Underside of a 165 g quadcopter (mm; centreline x 0, nose −y, ground z −4, on which its tail stands). Arm rings, bore 5.76, turn about (±23, −25.5) and (±25.5, 24.3) on washers at z 36.3 and 18.3. The top shell lands there at z 42.35 and 24.35, and at (±22.8, −46.5, 37.5), with 1.7 screws from below. Springs, 17.8×1×5.4, press the rear rings from (±18.5, 24.3, 21). The rear arms fold from 29.6° aft of square to straight ahead, and stop against this piece at both ends; folded, the craft rests its nose on it, with the cameras off the ground. A deck sits at z 29.5, screwed at (±13, −37.8) and (±17.2, 12.6), with locating holes of 1.36 at (±9.6, −37.8). A battery 30.6 wide, z 15.8 to 29.25, slides from the tail until its front is at y −21.5, onto a contact block, 12×3.4, which sits in this piece with its face at y −22.85; its latch, 10 wide, hooks at y 41.4, z 11.6. Camera brackets screw to x ±15.8 at y −47, z 20.2 and 30.6. A camera, 8.6 square, looks down at (0, −42). Landing puts 5 N on a front arm, 75.5 out. 100,000 yearly.

So many seats in one piece, at 100,000 a year, call for a moulding. I choose ABS with a wall of 1.2 mm.

The hinge posts are 5.6 mm across, which leaves 0.16 mm in the rings, and hollow, so that each screw's head lies inside and clamps the top shell on the post's end. The landing gives 5 x 75.5 = 378 N·mm. On a tube of 5.6 by 3.6 mm that is 26 MPa, against about 40 for ABS. The 1.2 mm ledge below it needs testing.

The battery bay is 31 mm wide, 0.2 mm clear on each side, and flares at the tail to lead the pack in. A bar under the belly catches the latch. Slotted posts hold the rear springs, and ribs tie each pair of posts to its hinge.

Two hollow feet reach down to the ground. Folded, the nose comes down on two skids, which end at z 8. The ground, from the feet's front edge (y 23.1, z −4) to the skids' (y −48.8, z 8), then passes 14.1 mm from the axis at y −64.3, z 24.9 on which the front camera tilts. The camera's lower front edge, 10.8 ahead of the axis and 9.65 below it, swings at √(10.8² + 9.65²) = 14.5 mm. Looking ahead it is clear, but tilted about 39° down it touches the ground, so the need is missed. The skids must reach down to z 7, which puts the ground 15.3 mm from the axis and leaves 0.8 mm. A slide on each side forms what doesn't draw up or down.

The part in CadQuery (millimetres):

```python
"""Lower shell."""

import math
import cadquery as cq

HULL = 1.3
WALL = 1.2
SKIN = 1.1
DRAFT = 1.5
PLAY = 0.1
SMALL_PILOT = 1.1
SMALL_BOSS = 3.0
BIG_CLEAR = 1.9
BIG_HEAD = 3.5
BELLY, SEAM, SKIRT, CHIN, CHIN_TIP, CHIN_Y, WAIST_Y, TAIL_Y, TAIL_X = 14.5, 29.5, 35.0, 41.5, -71.5, -51.5, -9.5, 44.5, 19.6
GROUND = -4.0  # where legs and feet end
FLOOR, LEDGE = BELLY + WALL, SKIRT + WALL
FORE_PLAN = [(0, -77.2, 45), (16, -71.8, 6), (27.8, -60.2, 6), (29.5, -38, 30), (29.5, -20.5, 1.5), (19.8, -7.6, 4), (14, -1.2, 4), (0, -0.4, 40)]
NOSE_LEAN = [6.0, 4.6, 0.8]  # how far the first three corners lie further back at the roof
TAIL_PLAN = [(TAIL_X, WAIST_Y), (TAIL_X, 33, 20), (17.6, TAIL_Y, 2.5)]
TUB_PLAN = [(17.9, CHIN_Y, 1.5), (17.9, -17), *TAIL_PLAN]
SHOULDER = [(14, 9), (30.4, 14.4, 3), (31.6, 29.5, 4), (27.7, 33.4, 3), (14, 36.6)]
NOSE_SCREW = (22.8, -46.5)
FOOT_AT = (10.5, 27)
SKID_AT, SKID_LOW = (9.5, -45), 8.0  # folded, the nose comes down on two skids; they must reach z 7 to keep the front camera off the ground at every tilt
ROOT_LOW = 36.4
RING_LOW = 39.0
REAR_DROP = 18.0
POST_D = 5.6
HUB_D = 7.8
SLOT_TOP = 42.35
ARMS = {  # hinge, angle when open, fold, the beam's sides, ring radius, drop
    "front": dict(at=(23, -25.5), open=-26.2, fold=116.2, sides=(-6.7, 2.3), ring=6.7, drop=0),
    "rear": dict(at=(25.5, 24.3), open=29.6, fold=-119.6, sides=(-1, 7), ring=5.2, drop=REAR_DROP)}
LEAF_SPAN, LEAF_END, LEAF_THICK, LEAF_HEIGHT, LEAF_OFF = 15.6, 1.1, 1.0, 5.4, 1.8
PAD_X = 15.8
STRAP_END = -42.5
STRAP_Z = (18.0, 32.8)
CHEEK_SCREWS = [(-47, 20.2), (-47, 30.6)]
LEAD_WINDOW, LEAD_WINDOW_X = (-53, -49.2, 22.7, 27.1), 3.4  # 9 x 4.4 clear in the front wall: the camera's and the servo's plugs pass
PACK_W = 30.6
PACK_FRONT = -21.5
PACK_LOW = FLOOR + PLAY
PACK_BEVEL = 1.4
BAY_X = PACK_W / 2 + 0.2
LATCH_ROOT, LATCH_Y, LATCH_TIP, LATCH_GAPS = 25.0, 41.4, 51.0, (1.2, 2.7)
LATCH_W = 10.0
LATCH_THICK = 1.7
KEEPER_END = TAIL_Y - 0.3
PACK_BOARD = (27.6, 18.4, 0.8)
PACK_BOARD_Z = 18.1
CONTACT_Z = PACK_BOARD_Z + PACK_BOARD[2] + 1.8
DECK_Z = SEAM
DECK_TOP = SEAM + SKIN
DECK_SCREWS = [(13, -37.8), (17.2, 12.6)]
DECK_PIN = (9.6, -37.8)
FLOW_Y = -42.0
TOP = cq.Plane.named("XY")
SIDE, FRONT = cq.Plane.named("YZ"), cq.Plane.named("XZ")  # outlines in (y, z) that run along x, and in (x, z) that run along -y


def both(half):
    """A whole outline from its half on the +x side."""
    return [*half, *((-p[0], *p[1:]) for p in reversed(half) if p[0])]


def oblong(x0, x1, y0, y1, r=0):
    return [(x0, y0, r), (x1, y0, r), (x1, y1, r), (x0, y1, r)]


def outline(points, inset=0.0, z=0.0, plane=TOP):
    """The wire through corners (x, y, radius), moved inward by inset, at height z over the plane."""
    if sum(a[0] * b[1] - a[1] * b[0] for a, b in zip(points, points[1:] + points[:1])) < 0:
        points = points[::-1]
    corners, runs = [cq.Vector(p[0], p[1], z) for p in points], []
    for k, corner in enumerate(corners):
        come, go = (corner - corners[k - 1]).normalized(), (corners[(k + 1) % len(corners)] - corner).normalized()
        turn = math.atan2(come.cross(go).z, come.dot(go))
        inward = cq.Vector(0, 0, 1).cross(come + go).normalized()
        corner = corner + inward * (inset / math.cos(turn / 2))
        if len(points[k]) > 2 and points[k][2]:
            radius = max(points[k][2] - inset * math.copysign(1, turn), 0.2)
            reach, rise = radius * math.tan(abs(turn) / 2), math.copysign(radius / math.cos(turn / 2) - radius, turn)
            runs.append([corner - come * reach, corner + inward * rise, corner + go * reach])
        else:
            runs.append([corner])
    edges = []
    for run, following in zip(runs, runs[1:] + runs[:1]):
        edges += [cq.Edge.makeThreePointArc(*run)] if len(run) > 1 else []
        edges.append(cq.Edge.makeLine(run[-1], following[0]))
    return cq.Wire.assembleEdges(edges).moved(cq.Location(plane))


def stack(points, levels, plane=TOP):
    """A body of one outline through levels (height, inset)."""
    return cq.Solid.makeLoft([outline(points, inset, z, plane) for z, inset in levels], True)


def slope(height, draft=DRAFT):
    return abs(height) * math.tan(math.radians(draft))


def drafted(points, z0, z1, draft=1.0, inset=0.0, plane=TOP):
    """The outline at z0, narrowing toward z1 by the draft."""
    if not draft:
        return cq.Solid.extrudeLinear(outline(points, inset, z0, plane), [], plane.zDir * (z1 - z0))
    return stack(points, [(z0, inset), (z1, inset + slope(z1 - z0, draft))], plane)


def prism(points, z0, z1, inset=0.0, plane=TOP):
    return drafted(points, z0, z1, 0, inset, plane)


def block(x0, x1, y0, y1, z0, z1, draft=0.0, r=0.0):
    return drafted(oblong(x0, x1, y0, y1, r), z0, z1, draft)


def turned(profile, at=(0, 0), plane=TOP):
    """A profile of corners (radius, height, corner radius) turned about the plane's normal through at."""
    body = cq.Solid.revolve(outline(profile, plane=FRONT), [], 360.0, cq.Vector(0, 0, 0), cq.Vector(0, 0, 1))
    return body.moved(cq.Location(plane) * cq.Location(cq.Vector(at[0], at[1], 0)))


def pin(d, at, z0, z1, draft=0.0, plane=TOP):
    """A round boss or core, d across at z0, narrowing toward z1 by the draft."""
    return turned([(0, z0), (d / 2, z0), (d / 2 - slope(z1 - z0, draft), z1), (0, z1)], at, plane)


def peg(d, at, z0, z1, draft=0.0, lead=0.3):
    """A pin with a lead-in at its end z1."""
    end, knee = d / 2 - slope(z1 - z0, draft), z1 - math.copysign(lead, z1 - z0)
    return turned([(0, z0), (d / 2, z0), (end, knee), (end - lead, z1), (0, z1)], at)


def rib(a, b, z0, z1, thick=SKIN):
    """A rib from a to b, thick across at its edge z1 and drafted toward its root z0."""
    across = cq.Vector(a[1] - b[1], b[0] - a[0], 0).normalized() * (thick / 2)
    return drafted([(p[0] + across.x * way, p[1] + across.y * way) for p, way in ((a, 1), (b, 1), (b, -1), (a, -1))], z1, z0, -0.6)


def pair(*shapes):
    """The shapes, and their mirror images on the aircraft's right."""
    return [*shapes, *(shape.mirror("YZ") for shape in shapes)]


def group(*shapes):
    """The shapes together on one workplane."""
    return cq.Workplane("XY").newObject(shapes)


def arm_point(kind, x, y, folded=False):
    """Where a point of a left arm lies on the body."""
    arm = ARMS[kind]
    turn = math.radians(arm["open"] + arm["fold"] * folded)
    return (arm["at"][0] + x * math.cos(turn) - y * math.sin(turn), arm["at"][1] + x * math.sin(turn) + y * math.cos(turn))


def leaf_centre(kind):
    arm = ARMS[kind]
    return (arm["at"][0] - arm["ring"] - LEAF_OFF, arm["at"][1], RING_LOW - arm["drop"])


def leaf_posts(kind, foot):
    """Two slotted posts that take the ends of a left detent leaf."""
    x, y, low = leaf_centre(kind)
    back, lip, near, far = x - LEAF_THICK / 2, x + LEAF_THICK / 2 + 0.25, LEAF_SPAN / 2, LEAF_SPAN / 2 + LEAF_END + PLAY
    slot = block(back, lip, y - far, y + far, low, low + LEAF_HEIGHT + 1, -0.6)
    return [block(back - HULL, lip + WALL, y + way * near, y + way * (far + WALL), low + LEAF_HEIGHT, foot, -0.6).cut(slot) for way in (-1, 1)]


def fore_walls(inset=0.0, low=25.0):
    """The upright sides of nose and cowl; the nose leans back."""
    high, sections = 66.0, []
    for z in (low, high):
        share = (z - SKIRT) / (high - SKIRT)
        plan = [(x, y + lean * share, r) for (x, y, r), lean in zip(FORE_PLAN, NOSE_LEAN + [0] * len(FORE_PLAN))]
        sections.append(outline(both(plan), inset + slope(high - SKIRT) * share, z))
    return cq.Solid.makeLoft(sections, True)


def arm_sweep(kind):
    """The opening that a left arm's root swings in; its two ends are the stops."""
    arm = ARMS[kind]
    low, high = arm["sides"]
    when_open, when_folded = (low, high) if kind == "front" else (arm["ring"], low)
    return [arm_point(kind, 0, when_open), arm_point(kind, 20, when_open), arm_point(kind, 30, 0), arm_point(kind, 30, 0, True), arm_point(kind, 20, when_folded, True), arm_point(kind, 0, when_folded, True)]


SHELL_SCREWS = [(ARMS["front"]["at"], SKIRT, SLOT_TOP), (ARMS["rear"]["at"], BELLY, SLOT_TOP - REAR_DROP), (NOSE_SCREW, SKIRT, LEDGE + 1.3)]  # place, the lower shell's outside, where the shells meet


def tub(wall=0.0):
    """The lower shell's trough, shoulders and feet as a full body."""
    top, (x, y) = CHIN + 5 if wall else LEDGE, FOOT_AT
    whole = cq.Workplane(obj=stack(both(TUB_PLAN), [(BELLY + wall, wall + slope(SEAM - BELLY)), (top, wall - slope(top - SEAM))]))
    if not wall:
        whole = whole.edges("<Z").fillet(1.2)
    return whole.union(group(*pair(
        stack(SHOULDER, [(BELLY + wall, WALL + wall / 2), (BELLY + 1 + wall / 2, wall + slope(SEAM - BELLY - 1)), (top, wall - slope(top - SEAM))]),
        drafted(oblong(x - 3.6, x + 3.6, y - 5, y + 5, 2.8), FLOOR + (0.2 if wall else -0.2), GROUND + wall, 3.2, wall))))


def rear_opening():
    return drafted(arm_sweep("rear"), ROOT_LOW - REAR_DROP - 0.3, SEAM + 1, -0.6, 0.03)


def bay_mouth():
    """Flared, to lead the pack in."""
    return drafted(both([(BAY_X, 40), (BAY_X, TAIL_Y - 1), (BAY_X + 0.7, TAIL_Y + 0.2), (BAY_X + 0.7, 50)]), FLOOR, 35, -0.6)


def latch_top(y):
    """The height of the tongue's upper face."""
    return PACK_LOW - LATCH_GAPS[0] - (LATCH_GAPS[1] - LATCH_GAPS[0]) * (y - LATCH_ROOT) / (LATCH_TIP - LATCH_ROOT)


KEEPER_TOP = round(latch_top(KEEPER_END) - LATCH_THICK - 0.15, 2)  # the bar under the belly that the latch catches on


def cheek_pad():
    """The flat for a cheek's strap, and two screw pilots."""
    return [drafted(oblong(-54, STRAP_END + 0.2, STRAP_Z[0] - 0.15, STRAP_Z[1] + 0.15, 1), PAD_X, 50, -1, 0, SIDE), *(pin(SMALL_PILOT, at, 12.2, 19, plane=SIDE) for at in CHEEK_SCREWS)]


def lead_window():
    return drafted(oblong(*LEAD_WINDOW), LEAD_WINDOW_X, 19, -0.6, 0, SIDE)


def make_lower_shell():
    front, rear, seat, foot = ARMS["front"]["at"], ARMS["rear"]["at"], ROOT_LOW - PLAY, FLOOR - 0.2
    (post_x, post_y), (_, ear_y), (skid_x, skid_y), slot, top_x = *DECK_SCREWS, SKID_AT, LATCH_W / 2 + 0.4, BAY_X + 0.15

    # lies inside the upper shell's nose
    chin = cq.Workplane(obj=prism(
        [(CHIN_TIP, CHIN), (CHIN_Y - 0.3, CHIN), (CHIN_Y - 0.1, SKIRT), (CHIN_Y + 1.15, SKIRT), (CHIN_Y + 1, CHIN + HULL), (CHIN_TIP, CHIN + HULL)],
        -30, 30, plane=SIDE)).intersect(fore_walls(HULL + 0.2))

    shell = tub().cut(prism([(WAIST_Y, SEAM), (60, SEAM), (60, 50), (WAIST_Y - 0.4, 50)], -40, 40, plane=SIDE))
    # The ledge lies inside the upper shell's skirt, and comes out flush under the front arms
    ledge = prism(both([(26.95, CHIN_Y), (28, -38), (28, -35.1), (29.4, -35.8), (29.4, -21), (21.2, -9.9), (19, -9.9)]), SKIRT, LEDGE)
    shell = shell.union(group(chin.val(), ledge))
    shell = shell.cut(group(tub(WALL).val(), *pair(rear_opening()), bay_mouth()))

    # Hinge posts, bosses of the nose screws, posts of the rear detents with their ribs, deck posts with their locating pins, pads of the cheeks
    shell = shell.union(group(*pair(
        peg(POST_D, front, seat, SLOT_TOP, 0.6),
        pin(HUB_D + 1, front, SKIRT + 0.5, seat),
        peg(POST_D, rear, seat - REAR_DROP, SLOT_TOP - REAR_DROP, 0.6),
        pin(HUB_D, rear, FLOOR - 0.2, seat - REAR_DROP, 1),
        pin(POST_D + 0.2, NOSE_SCREW, SKIRT + 0.5, LEDGE + 1.3, 1),
        *leaf_posts("rear", FLOOR - 0.2),
        *(rib((rear[0] - 6.2, rear[1] + way * 8.6), (rear[0] - 1.9, rear[1] + way * 2.5), FLOOR - 0.2, seat - REAR_DROP - 0.3, HULL) for way in (-1, 1)),
        pin(SMALL_BOSS, (post_x, post_y), DECK_Z, foot, -0.6),
        rib((DECK_PIN[0] - 0.8, post_y), (17, post_y), foot, DECK_Z, 1.4),
        peg(1.3, DECK_PIN, DECK_Z, DECK_TOP - PLAY, lead=0.2),
        block(12.6, 16.9, CHEEK_SCREWS[0][0] - 1.5, CHEEK_SCREWS[0][0] + 1.5, STRAP_Z[1], foot, -0.6),
        block(PAD_X - WALL, 17, CHIN_Y + 0.8, STRAP_END + 1.4, STRAP_Z[1] + 1.5, foot, -0.6))))

    # Battery bay: a bevelled rail along each side, a wall that shuts the rear motor's wires out and takes a deck screw, and ribs that carry the deck, set back behind the rail
    rail = [(BAY_X - PACK_BEVEL - 0.3, foot), (BAY_X + 0.02, FLOOR + PACK_BEVEL + 0.1), (BAY_X + 0.04, FLOOR + 3.8), (16.6, FLOOR + 3.8), (16.65, foot)]
    wall = [(top_x, ear_y - 2), (18.7, ear_y - 2), (18.7, ear_y + 2), (16.8, ear_y + 2), (16.8, 33.6), (18.4, 33.6), (18.4, 34.9), (top_x, 34.9)]
    shell = shell.union(group(*pair(
        prism(rail, 1 - TAIL_Y, -PACK_FRONT + 1, plane=FRONT),
        drafted(wall, DECK_Z, foot, -0.6),
        *(rib((top_x + 0.2, y), (x, y), foot, DECK_Z, HULL) for x, y in ((17, -19.5), (18.6, -5), (17.4, 39.6))))))

    # The latch's keeper and the skids under the nose
    shell = shell.union(group(
        drafted(both([(slot + HULL, LATCH_Y - 1.6), (slot + HULL, KEEPER_END)]), FLOOR, KEEPER_TOP - HULL),
        *pair(drafted(oblong(skid_x - 0.9, skid_x + 0.9, skid_y - 4, skid_y + 4, 0.8), BELLY + 0.2, SKID_LOW, 2))))
    shell = shell.cut(group(
        block(-slot, slot, LATCH_ROOT - 7.5, LATCH_Y + 0.3, 8, FLOOR + 1, -0.6),
        prism([(LATCH_Y, KEEPER_TOP), (KEEPER_END - 0.6, KEEPER_TOP), (KEEPER_END + 0.4, KEEPER_TOP - 0.7), (KEEPER_END + 0.4, 17), (LATCH_Y, 17)], -slot - 0.1, slot + 0.1, plane=SIDE)))

    # Frames of the contact block and the flow camera
    shell = shell.union(group(
        block(-7.4, 7.4, PACK_FRONT - 6.1, PACK_FRONT - 0.04, CONTACT_Z + 3, FLOOR - 0.2, -0.6),
        block(-5.6, 5.6, FLOW_Y - 5.6, FLOW_Y + 5.6, FLOOR + 2.8, FLOOR - 0.2, -1)))
    shell = shell.cut(group(
        block(-6.05, 6.05, PACK_FRONT - 4.8, PACK_FRONT - 1.3, FLOOR, 30, -0.6),
        block(-4, 4, PACK_FRONT - 2, PACK_FRONT + 1, CONTACT_Z - 1.6, 30, -0.6),
        block(-4.35, 4.35, FLOW_Y - 4.35, FLOW_Y + 4.35, FLOOR, FLOOR + 4),
        pin(5.4, (0, FLOW_Y), 10, 20),
        lead_window(),
        *pair(
            *(pin(SMALL_PILOT, at, DECK_Z + 1, DECK_Z - 5) for at in DECK_SCREWS),
            *cheek_pad(),
            *(hole for at, low, top in SHELL_SCREWS for hole in (pin(BIG_HEAD, at, top - WALL, low - 0.1, -0.6), pin(BIG_CLEAR, at, low, top + 1))))))

    # belly vents
    vents = cq.Workplane("XY", origin=(0, -13, BELLY)).rarray(3.6, 19, 7, 3).rect(1.4, 7).extrude(WALL)
    return shell.cut(vents)


result = make_lower_shell()
```
